A rolling tool's motor and gearbox must be joined and hung from a stem. The datum is the spindle axis, where the stem's axis crosses it.

- Motor: face 21 mm behind, 100 mm square, pilot 95 x 3 mm, four M8 screws on a 115 mm circle, on the diagonals, reaching 15 mm past its face.
- Gearbox: face 17 mm in front, 86 mm in diameter, pilot 44 x 4 mm, four M6 threads on a 70 mm circle, on the diagonals. Its 40 mm hub turns between the two.
- Stem: steel, 22.04 mm, entering from above at 50 mm and ending at 24 mm, with a 6 mm cross hole at 36 mm, parallel to the spindle.
- Load: 170 N m about the spindle, tools to 30 kg.
- 60 a year.

The block hangs at the end of a hand-moved arm, so I mill it from 6061-T6 plate. Both pilots are cut from the motor's side in one setting, which keeps motor and gearbox in line.

The body is 100 mm square. Screws for the gearbox go in from the motor's side, sunk in deep counterbores inside the motor's pilot recess. The motor's M8 threads are 19 mm deep. A 44 mm bore clears the hub by 2 mm.

The stem's socket is 22 mm, so the shank is 0.04 mm oversize. Warming the flange by 150 K opens it by about 0.08 mm, and it shrinks on. A 6 mm hole takes a locking pin. Over 26 mm of depth, 170 N m presses the socket with about 70 MPa.

A 5 mm pad on the gearbox side, reaching up to the stem, leaves 6 mm of wall round the socket, as behind it.

The model, in CadQuery:

```python
"""Tool flange. Joins motor and gearbox, and takes the stem. z runs forward along the spindle, and x up the stem."""

import math
import cadquery as cq

G18, G14, GLAND_THREAD = 9.73, 13.16, 16
PITCH = {4: 0.7, 5: 0.8, 6: 1, 8: 1.25, 10: 1.5, 12: 1, GLAND_THREAD: 1.5, 20: 1.5, G18: 0.907, G14: 1.337}
CLEAR = {4: 4.5, 5: 5.5, 6: 6.6, 8: 9, 10: 11, 12: 13.5}
COUNTERBORE = {4: 8, 5: 10, 6: 11, 8: 14}
LEAD = 0.5  # lead-in chamfer of seats, pins and spigots
STEM_NECK_D = 22
STEM_SHANK_L = 26
STEM_VENT_D = 18
STEM_PIN_D = 6
STEM_PIN_DROP = 14
MOTOR_SQ = 100
MOTOR_CORNER = 5
MOTOR_PILOT = 95
MOTOR_PCD = 115
FLANGE_FRONT, FLANGE_BACK, FLANGE_RECESS, FLANGE_BORE, FLANGE_GRIP, FLANGE_TAP = 17, -21, 4, 44, 19, 19
FLANGE_PAD_T, FLANGE_PAD_R = 5, 40  # a pad, as wide as the gearbox, gives the stem's socket a 6 mm wall
GEARBOX_D = 86
GEARBOX_PCD = 70


def tap_drill(d):
    return round(d - PITCH[d], 1)


def drill_depth(d, thread):
    """A blind tapped hole is drilled three pitches deeper than its thread."""
    return math.ceil(thread + 3 * PITCH[d])


def seat(d, depth):
    """A bore with its lead-in, from z = 0 down."""
    r = d / 2
    return (
        cq.Workplane("XZ")
        .polyline([(0, 0), (r + LEAD, 0), (r, -LEAD), (r, -depth), (0, -depth)])
        .close()
        .revolve(360, (0, 0, 0), (0, 1, 0))
    )


def on_diagonals(pcd):
    a = pcd / 2 / math.sqrt(2)
    return [(a, a), (-a, a), (-a, -a), (a, -a)]


FLANGE_PAD_L, FLANGE_PAD_X = (MOTOR_SQ + GEARBOX_D) / 2, (MOTOR_SQ - GEARBOX_D) / 4

pad = (
    cq.Workplane("XY", origin=(FLANGE_PAD_X, 0, FLANGE_FRONT - FLANGE_PAD_T))
    .rect(FLANGE_PAD_L, GEARBOX_D)
    .extrude(FLANGE_PAD_T)
    .edges("|Z")
    .fillet(FLANGE_PAD_R)
)

back = cq.Workplane("YX", origin=(0, 0, FLANGE_BACK))
top = cq.Workplane("YZ", origin=(MOTOR_SQ / 2, 0, 0))
pin = cq.Workplane("XY", origin=(MOTOR_SQ / 2 - STEM_PIN_DROP, 0, FLANGE_FRONT))

flange = (
    cq.Workplane("XY", origin=(0, 0, FLANGE_BACK))
    .rect(MOTOR_SQ, MOTOR_SQ)
    .extrude(FLANGE_FRONT - FLANGE_PAD_T - FLANGE_BACK)
    .edges("|Z")
    .fillet(MOTOR_CORNER)
    .union(pad)
    .cut(seat(FLANGE_BORE, FLANGE_FRONT - FLANGE_BACK).translate((0, 0, FLANGE_FRONT)))
    .cut(seat(MOTOR_PILOT, FLANGE_RECESS).rotate((0, 0, 0), (1, 0, 0), 180).translate((0, 0, FLANGE_BACK)))
    .copyWorkplane(back)
    .pushPoints(on_diagonals(MOTOR_PCD))
    .hole(8, FLANGE_TAP)
    .pushPoints(on_diagonals(MOTOR_PCD))
    .hole(tap_drill(8), drill_depth(8, FLANGE_TAP))
    .pushPoints(on_diagonals(GEARBOX_PCD))
    .cboreHole(CLEAR[6], COUNTERBORE[6], FLANGE_FRONT - FLANGE_BACK - FLANGE_GRIP)
    .cut(seat(STEM_NECK_D, STEM_SHANK_L).rotate((0, 0, 0), (0, 1, 0), 90).translate((MOTOR_SQ / 2, 0, 0)))
    .copyWorkplane(top)
    .pushPoints([(0, 0)])
    .hole(STEM_VENT_D, MOTOR_SQ / 2)
    .copyWorkplane(pin)
    .pushPoints([(0, 0)])
    .hole(STEM_PIN_D)
)

result = flange
```
